A powered knee brace pushes the right shin through this shell. Datum: the knee axis at the leg's centre line; x outward, y rearward, z up.

- Leg side: a 4 mm padded wrap whose outer face has a 51 mm radius, with 6 mm of flat in front. Its foremost line is at y = −52.
- Hinge plate: bolts on from the front at y = −54 with four M4 screws, at x = 40.5 and 53, z = −67 and −87. It is 37 mm tall, and its inner end is at x = 31. Its beam runs rearward outside x = 62.
- Two 20 mm straps cross the front at z = −113 and −198, and pass through the shell to the calf.
- Load: 137 N, forward or backward, centred at z = −146. The hinge is at z = −77.
- Against skin and clothes: no sharp edges outside; sweat.
- 50 a year, so tooling has little to pay it back.

Fifty a year won't carry a mould, so the shell is printed in PETG. It prints lying with its keel up: the 137 N bend it lengthwise, and the stress then runs along the layers instead of pulling them apart.

The shell is 180 mm long, a crescent that narrows downward. Its keel wall is 7.5 mm near the hinge and a little over 4 mm low down, as the bending falls. All the load enters at one outer corner, so a ledge leads from the hinge's seat toward the keel. A rib 6 mm wide, 23 mm deep at the top and fading into the wall, leads on down the outer edge.

Tee nuts set from behind let their flanges bear on 9 mm of wall. Side by side, their recesses would leave a web of only 1.1 mm, so each pair shares one opening.

The straps lie in grooves across the front, over up to 5.3 and 2.8 mm of wall. Their slots are cut square through, so no lip runs out thin.

Straight from the printer, the outer edges of the shell's rim, the hinge's seat, the ledge and the strap grooves are square, and would chafe skin and clothes. So on every shell they are rounded by hand, with a scraper and then wet abrasive paper, to a radius of 1 mm, or over the whole step where it is lower than that. The model leaves them square: with the keel up, so small a radius would print as a stair of layers, and need the same handwork.

The model, in build123d:

```python
"""Shin shell right. It is drawn with x outward and then mirrored, so that outward is -x in the result.

Its outer edges are drawn square, and rounded by hand to 1 mm after printing."""

from collections import namedtuple
from math import asin, atan2, copysign, cos, degrees, hypot, pi, radians, sin, sqrt
from build123d import *

KNEE_HEIGHT = 255
HINGE_X, HINGE_Z = 69, -77
SIDES = (1, -1)  # the shell's outer side, then its inner side
TEE_BARREL, TEE_FLANGE, TEE_LENGTH = 5.5, (11, 1), 9  # M4 tee nut: set from behind, its flange bears what the screw pulls
FORK_WIDTH = 14
HINGE_PLATE_WIDTH = 45
HINGE_PLATE_HEIGHT = 37
HINGE_PLATE_Y = -54
FORK_BLEND = 4.2
SHELL_SCREWS = [(x, z) for x in (-28.5, -16) for z in (-10, 10)]
STRAP_WIDTH, STRAP_THICK, LAP_GAP = 20, 1.5, 0.1
STRAP_ROOM = STRAP_WIDTH + 2
STRAP_LAP = 80  # degrees that a leg strap's ends lap to each side of the rear: 140 to 160 mm
SHIN_R = 51
SHIN_FLAT = 3
SHIN_Y = -1
CALF_R, CALF_UPPER_Y, CALF_LOWER_Y = 38, 24, 9  # the wrap closes behind the calf
SHIN_BOTTOM = -KNEE_HEIGHT
SHIN_STRAPS = ((-113, 45, 5.5), (-198, 36, 3))  # height, heading at the slots, and wall under the strap, into which its groove goes 0.2 deeper
SHELL_TOP, SHELL_BOTTOM, SHELL_WIDTHS, SHELL_CORNER = -56, -236, (109, 82), 24
SHELL_HEIGHTS = (SHELL_TOP, -90, -128, -190, SHELL_BOTTOM)
SHELL_WALLS = {1: (3.5, 7, 7, 3.4, 2.4), 0: (4, 7.5, 7.5, 5, 4), -1: (2.4, 4.5, 4.5, 3.2, 2.4)}  # at these heights: outer edge, keel, inner edge
SHELL_KEEL, SHELL_RIM, SHELL_LEDGE_Y = 2, 1.4, -60
SHELL_RIB = [(44.5, -42.5, -95, 23), (37.5, -37.5, -170, 3.5)]  # x, y, z and depth of a rib that carries the hinge's seat on down the outer edge
SHELL_RIB_WIDTH, SHELL_RIB_EDGE = 6, 0.8  # its edge is rounded where the upper strap's seat cuts it
SHELL_SLOTS, SLOT_MOUTH = (2, 5), 2  # so much of each strap's slot is cut square through the wall, and its mouth opened to the groove inside: no lip runs out thin
TEE_GAP = 7  # the wall between two tee nuts' recesses is opened so wide


def polar(r, angle, centre=(0, 0)):
    return (centre[0] + r * cos(radians(angle)), centre[1] + r * sin(radians(angle)))


def chamfered(profile):
    """The corners of a profile; a third number on a corner is its chamfer."""
    points = []
    for k, (r, z, *chamfer) in enumerate(profile):
        if not chamfer:
            points.append((r, z))
            continue
        for other in (profile[k - 1], profile[(k + 1) % len(profile)]):
            share = chamfer[0] / hypot(other[0] - r, other[1] - z)
            points.append((r + (other[0] - r) * share, z + (other[1] - z) * share))
    return points


Run = namedtuple("Run", "x y heading length radius")  # a straight has radius 0
Band = namedtuple("Band", "wheels thick low high")  # an edge is a height, or rows of (distance along, height)
EDGE_BLEND = 9


def grown(wheel, by):
    return (wheel[0], wheel[1], wheel[2] + by)


def mirrored(wheel):
    return (-wheel[0], wheel[1], wheel[2])


def tangent_end(wheel, heading, run):
    """An end of a path, so far along the tangent that touches a wheel at that heading."""
    return (*polar(run, heading, polar(wheel[2], heading - 90, wheel)), 0)


def runs(wheels):
    """The straights and arcs of a path that is drawn tight round its wheels."""
    path = []
    for (x0, y0, r0), (x1, y1, r1) in zip(wheels, wheels[1:]):
        apart = hypot(x1 - x0, y1 - y0)
        heading = degrees(atan2(y1 - y0, x1 - x0) - asin((r1 - r0) / apart))
        if path:
            before = path[-1].heading
            turn = (heading - before) * copysign(1, r0) % 360
            path.append(Run(*polar(r0, before - 90, (x0, y0)), before, radians(turn) * abs(r0), r0))
        path.append(Run(*polar(r0, heading - 90, (x0, y0)), heading, sqrt(apart**2 - (r1 - r0) ** 2), 0))
    return path


def on_run(run, s, left=0):
    if not run.radius:
        return polar(left, run.heading + 90, polar(s, run.heading, run))
    return polar(run.radius - left, run.heading - 90 + degrees(s / run.radius), polar(run.radius, run.heading + 90, run))


def length_of(wheels):
    return sum(run.length for run in runs(wheels))


def edge_height(edge, s):
    """The height of a band's edge: straight from row to row, with rounded corners."""
    if not isinstance(edge, list):
        return edge
    slopes = [(z1 - z0) / (s1 - s0) for (s0, z0), (s1, z1) in zip(edge, edge[1:])]
    height = edge[0][1] + slopes[0] * (s - edge[0][0])
    for (corner, _), before, after in zip(edge[1:], slopes, slopes[1:]):
        height += (after - before) * (max(s - corner, 0) + max(EDGE_BLEND - abs(s - corner), 0) ** 2 / (4 * EDGE_BLEND))
    return height


def even_band(wheels, thick, width, rows=None):
    """A band that is alike above and below its middle; rows give its half width along the way."""
    if rows is None:
        return Band(wheels, thick, -width / 2, width / 2)
    rows = [(s if s >= 0 else length_of(wheels) + s + 1, z) for s, z in rows]
    return Band(wheels, thick, [(s, -z) for s, z in rows], rows)


def path_edges(wheels, left=0):
    edges = []
    for run in runs(wheels):
        start, middle, end = (on_run(run, run.length * share, left) for share in (0, 0.5, 1))
        edges.append(Edge.make_three_point_arc(start, middle, end) if run.radius else Edge.make_line(start, end))
    return edges


def wall_section(inner, outer, z=0):
    """The face between two chains of edges that run the same way."""
    with BuildSketch(Plane.XY.offset(z)) as section:
        ends = [Edge.make_line(inner[0] @ 0, outer[0] @ 0), Edge.make_line(inner[-1] @ 1, outer[-1] @ 1)]
        add(Face(Wire.combine([*ends, *inner, *outer])[0]))
    return section.sketch


def band_section(wheels, thick, z):
    return wall_section(path_edges(wheels, thick / 2), path_edges(wheels, -thick / 2), z)


def through_slot(wheel, seat, heading, way):
    """Two small wheels that take a strap through the shell: outward for way 1, inward for -1."""
    bend, flat, half_slot = 3, 2, 3.5
    inner, outer = wheel[2] + STRAP_THICK / 2, wheel[2] + seat + STRAP_THICK / 2
    spread = way * degrees(half_slot / outer)
    pair = [(*polar(hypot(inner + bend, flat), heading - 90 - spread, wheel), -bend), (*polar(hypot(outer - bend, flat), heading - 90 + spread, wheel), bend)]
    return pair[::way]


def over_the_front(first, second, seat, slots):
    """A strap comes from under the shell, crosses its front in a seat, and goes under again."""
    under, over = STRAP_THICK / 2, seat + STRAP_THICK / 2
    return [grown(first, under), *through_slot(first, seat, slots[0], 1), grown(first, over),
            grown(second, over), *through_slot(second, seat, slots[1], -1), grown(second, under)]


def closed_behind(front, lateral, medial):
    """A leg strap: its two ends lap right round the back of the leg, on hook and loop tape."""
    inner, outer = ([grown(wheel, out) for wheel in (lateral, medial)] for out in (STRAP_THICK / 2, 1.5 * STRAP_THICK + LAP_GAP))
    return even_band([tangent_end(inner[0], 180 - STRAP_LAP, -2), *inner, *front, *outer, tangent_end(outer[1], 180 + STRAP_LAP, 2)], STRAP_THICK, STRAP_WIDTH)


def strap_way(strap, first, second, seat, slots):
    """What a threaded strap takes out of the shell: its slots, its grooves inside, and its seat across the front."""
    deep, front = 16, strap.wheels[3:-3]
    first, second = grown(first, seat + deep / 2), grown(second, seat + deep / 2)
    with BuildPart() as way:
        extrude(band_section([tangent_end(front[0], 270, -12), *front, tangent_end(front[-1], 90, 40)], STRAP_THICK + 0.4, 0), STRAP_ROOM / 2, both=True)
        extrude(band_section([tangent_end(first, slots[0], -1), first, second, tangent_end(second, slots[1], 1)], deep, 0), STRAP_ROOM / 2, both=True)
    return way.part


SHIN_LATERAL = (SHIN_FLAT, SHIN_Y, SHIN_R)
SHIN_MEDIAL = mirrored(SHIN_LATERAL)
CALVES = [(SHIN_FLAT + SHIN_R - CALF_R, y, CALF_R) for y in (CALF_UPPER_Y, CALF_LOWER_Y)]
SHIN_STRAP = [closed_behind(over_the_front(SHIN_MEDIAL, SHIN_LATERAL, seat, (-slot, slot)), calf, mirrored(calf)) for (_, slot, seat), calf in zip(SHIN_STRAPS, CALVES)]


def tee_holes(plane, places, wall, behind):
    """Holes for tee nuts through a wall that lies behind a plane, with room for their flanges."""
    with BuildPart() as holes:
        with BuildSketch(plane):
            with Locations(*places):
                Circle(TEE_BARREL / 2)
        extrude(amount=-wall)
        with BuildSketch(plane.offset(-wall)):
            with Locations(*places):
                Circle(TEE_FLANGE[0] / 2 + 0.2)
        extrude(amount=-behind)
    return holes.part


def slot_plane(wheel, heading, z=0):
    """Just inside a wall that follows a wheel, and facing out through it."""
    return Plane((*polar(wheel[2] - 1, heading - 90, wheel), z), x_dir=(*polar(1, heading), 0), z_dir=(*polar(1, heading - 90), 0))


def shell_section(share):
    """A section of the shin shell, from 0 at its top to 1 at its bottom: a crescent with a keel, thickest toward the hinge."""
    length = SHELL_TOP - SHELL_BOTTOM
    down = length * share
    from_end = min(down, length - down) + 0.6
    corner = SHELL_CORNER - sqrt(SHELL_CORNER**2 - max(SHELL_CORNER - from_end, 0) ** 2)
    half_width = (SHELL_WIDTHS[0] + (SHELL_WIDTHS[1] - SHELL_WIDTHS[0]) * share) / 2
    rim = SHELL_RIM * max(1 - from_end / 14, 0) ** 2
    z = SHELL_TOP - down
    wall = {side: edge_height([(SHELL_TOP - height, thick) for height, thick in zip(SHELL_HEIGHTS, walls)], down) for side, walls in SHELL_WALLS.items()}
    sides = []
    for side in SIDES:
        span = degrees(asin((half_width - SHIN_FLAT) / (SHIN_R + wall[side])) - corner / SHIN_R)
        outer = [(0, SHIN_Y - SHIN_R - wall[0] - rim)]
        outer += [polar(SHIN_R + rim + (wall[0] - SHELL_KEEL) * (1 - k / 6) + wall[side] * k / 6 + SHELL_KEEL * (1 - k / 6) ** 2 * 0.85, span * k / 6 - 90, SHIN_LATERAL) for k in range(1, 7)]
        points = [(side * x, y, z) for x, y in (*outer, polar(SHIN_R - 2, span - 90, SHIN_LATERAL))]
        sides.append([Edge.make_spline(points[:-1], parameters=list(range(7))), Edge.make_line(*points[-2:])])
    return Face(Wire([*sides[0], Edge.make_three_point_arc(sides[0][1] @ 1, (0, SHIN_Y - SHIN_R + 3, z), sides[1][1] @ 1), *sides[1][::-1]]))


def make_shin_shell_left():
    plate_edge = HINGE_X + FORK_WIDTH / 2 - HINGE_PLATE_WIDTH - 0.3
    boss_edge = HINGE_X - FORK_WIDTH / 2 - 0.3
    nuts = [(HINGE_X + x, HINGE_Z + z) for x, z in SHELL_SCREWS]
    with BuildPart() as shell:
        loft([shell_section((1 - cos(pi * k / 24)) / 2) for k in range(25)])
        with BuildSketch(Plane.XY.offset(HINGE_Z)):  # the seat of the hinge plate, and a ledge that runs out toward the keel
            Polygon(*chamfered([(2, -53), (4, SHELL_LEDGE_Y), (plate_edge, SHELL_LEDGE_Y, 3), (plate_edge, HINGE_PLATE_Y), (boss_edge, HINGE_PLATE_Y, FORK_BLEND), (boss_edge, -34), (50, -24), (20, -30)]), align=None)
        extrude(amount=HINGE_PLATE_HEIGHT / 2, both=True)
        for x, y, z, depth in SHELL_RIB:
            with BuildSketch(Plane.XY.offset(z)):
                with Locations((x, y)):
                    RectangleRounded(SHELL_RIB_WIDTH, depth, 1.5, align=(Align.MIN, Align.CENTER))
        loft()
        with BuildSketch():  # the shin wrap lies here
            with Locations((0, SHIN_Y)):
                SlotCenterToCenter(2 * SHIN_FLAT, 2 * SHIN_R)
        extrude(amount=SHIN_BOTTOM, mode=Mode.SUBTRACT)
        for strap, (z, slot, seat), width in zip(SHIN_STRAP, SHIN_STRAPS, SHELL_SLOTS):
            add(Pos(0, 0, z) * strap_way(strap, SHIN_MEDIAL, SHIN_LATERAL, seat, (-slot, slot)), mode=Mode.SUBTRACT)
            for wheel, side in zip((SHIN_LATERAL, SHIN_MEDIAL), SIDES):
                with BuildSketch(slot_plane(wheel, side * slot, z)):
                    Rectangle(width, STRAP_ROOM)
                extrude(amount=STRAP_ROOM, mode=Mode.SUBTRACT)
                with BuildSketch(slot_plane(wheel, side * slot, z)):
                    with Locations((side * SLOT_MOUTH, 0)):
                        Rectangle(SLOT_MOUTH, STRAP_ROOM)
                extrude(amount=SLOT_MOUTH, mode=Mode.SUBTRACT)
        fillet(shell.edges().sort_by_distance((SHELL_RIB[0][0] + SHELL_RIB_WIDTH, SHELL_RIB[0][1], SHIN_STRAPS[0][0]))[0], SHELL_RIB_EDGE)
        add(tee_holes(Plane.XZ.offset(-HINGE_PLATE_Y), nuts, TEE_LENGTH, SHIN_R), mode=Mode.SUBTRACT)
        with BuildSketch(Plane.XZ.offset(-HINGE_PLATE_Y - TEE_LENGTH)):
            with Locations(*nuts[:2]):
                Rectangle(nuts[2][0] - nuts[0][0], TEE_GAP, align=(Align.MIN, Align.CENTER))
        extrude(amount=-SHIN_R, mode=Mode.SUBTRACT)
    return shell.part


result = mirror(make_shin_shell_left(), Plane.YZ)
```
